One rod carries the veil over a doll's bed, 10,000 a year, and should spring back when a child pulls its end with 66.8 N, down or level. It stands in a pocket behind the 9 mm head panel, must not turn there and lifts out by hand; the pocket is 6.2 mm deep from the panel's back, 120 mm high, and runs from 3 mm on one side of the bed's centreline to 27.9 mm on the other. With heights from the pocket's floor and reach from the panel's back, the panel's top is at 195 mm, and a level arm on the centreline at 598 mm carries a cloth tunnel, 8.5 mm wide inside, from 19.5 to 239.5 mm, then a ball centred at 263.5 mm that is glued on over the tip in a 6.2 mm hole ending 6 mm past its centre.

Bending decides the wire. The ball hangs 267 mm forward of the upright's foot, so the pull down gives 17,800 N·mm, and 7 mm wire sees 17,800 / 33.7 = 528 MPa before it sags. Hard-drawn spring steel, yielding near 1,490 MPa, has room for that and for the sag's longer lever. In 5 mm wire the same sum gives 1,450. Pulled level and forward, the 7 mm rod leans on the panel's top, sees 66.8 × 403 / 33.7 = 799 MPa at most and springs back. Pulled level and backward, away from the panel, it bends over the pocket's mouth. There 6 mm wire sees 66.8 × 478 / 21.2 = 1,505 MPa even before the ball rises and lengthens the lever, and takes a set. The 7 mm wire sees 66.8 × 478 / 33.7 = 948 MPa, and 1,420 even if the ball rose until the arm stood upright, 718 mm above the mouth, so it springs back.

The pocket and the ball's hole in the brief suit 6 mm wire. The holder's designer is asked for a pocket 7.2 mm deep and 0.5 mm wider at each side, from 3.5 mm on one side of the centreline to 28.4 mm on the other, and the ball's designer for a 7.2 mm hole. The cloth tunnel passes the 7 mm wire as it is.

The foot is a hairpin that fills the pocket's width: two legs 24 mm apart, the free one 100 mm long, so the arm cannot swing round. It is drawn as fitted: bend it 2 degrees further open, so that the free leg springs against the pocket's side.

The upright stays straight past the panel's top and leans 4 degrees forward only from 15 mm above it. The main bends have an 8.5 mm inside radius.

Behind a full-size tip of 10 mm, two flats 5 mm long and 5 mm apart give the ball's epoxy a key. Both ends are chamfered, so the cloth slides on over the foot.

The model, in FreeCAD:

```python
"""Canopy rod.

The origin is the wire's centre at the lower end of the upright, 15.5 mm above the pocket's floor
and 3.5 mm behind the panel's back; -y is forward. The constants count heights from the ground,
180 mm below the pocket's floor, and y from the bed's middle, 259.5 mm forward of the panel's back.
"""

import math
import FreeCAD as App
import Part
from FreeCAD import Vector

POST_Y = 255
PANEL_T = 9
ROD_D, ROD_BEND = 7, 12
ROD_RAKE, RAKE_Z, ARM_Z = 4, 390, 778  # above the panel the upright is raked forward
ROD_Y, LOOP_Z, LEG_L = POST_Y + (PANEL_T + ROD_D) / 2, 195.5, 100  # a hairpin foot keeps the rod from turning, and lifts out of its holder
LEG_SPLAY = 0.5  # degrees that the hairpin stands open as fitted; it is bent 2 degrees further
FLATS_T, FLATS_L, TIP_L = 5, 5, 10  # two flats inside the ball key the epoxy behind the full-size tip
BALL_Y = -4
BALL_PAST = 6


def upright():
    """The wire from the lower end of the upright to its tip."""
    rake = math.radians(ROD_RAKE)
    knee, lean = RAKE_Z - LOOP_Z, (ARM_Z - RAKE_Z) * math.tan(rake)
    # distances from the corners to the ends of their bends
    low = ROD_BEND * math.tan(rake / 2)
    high = ROD_BEND * math.tan(math.pi / 4 - rake / 2)

    # ends and middles of the two bends
    a = Vector(0, 0, knee - low)
    a_mid = a + Vector(0, math.cos(rake / 2) - 1, math.sin(rake / 2)) * ROD_BEND
    b = Vector(0, -low * math.sin(rake), knee + low * math.cos(rake))
    c = Vector(0, -lean + high * math.sin(rake), height - high * math.cos(rake))
    d = Vector(0, -lean - high, height)
    middle = math.pi / 4 + rake / 2
    d_mid = d + Vector(0, math.cos(middle), math.sin(middle) - 1) * ROD_BEND

    return Part.Wire([
        Part.LineSegment(Vector(0, 0, 0), a).toShape(),
        Part.Arc(a, a_mid, b).toShape(),
        Part.LineSegment(b, c).toShape(),
        Part.Arc(c, d_mid, d).toShape(),
        Part.LineSegment(d, Vector(0, tip_y, height)).toShape(),
    ])


def hairpin():
    """The loop under the upright, and the leg that rises from it."""
    splay = math.radians(LEG_SPLAY)
    end = Vector(-ROD_BEND * (1 + math.cos(splay)), 0, -ROD_BEND * math.sin(splay))
    top = end + Vector(-LEG_L * math.sin(splay), 0, LEG_L * math.cos(splay))
    return Part.Wire([
        Part.Arc(Vector(0, 0, 0), Vector(-ROD_BEND, 0, -ROD_BEND), end).toShape(),
        Part.LineSegment(end, top).toShape(),
    ])


height = ARM_Z - LOOP_Z
tip_y = BALL_Y - BALL_PAST - ROD_Y

section = Part.Wire([Part.makeCircle(ROD_D / 2)])

foot = hairpin().makePipeShell([section], True, False, 1)
foot_end = max(foot.Faces, key=lambda f: f.CenterOfMass.z)
foot = foot.makeChamfer(0.5, foot_end.Edges)

rod = upright().makePipeShell([section], True, False, 1)
rod_end = min(rod.Faces, key=lambda f: f.CenterOfMass.y)
rod = rod.makeChamfer(0.5, rod_end.Edges)

flats = [
    Part.makeBox(ROD_D, FLATS_L, ROD_D, Vector(x, tip_y + TIP_L, height - ROD_D / 2))
    for x in (-FLATS_T / 2 - ROD_D, FLATS_T / 2)
]

result = rod.fuse(foot).cut(flats).removeSplitter()
Part.show(result)
```
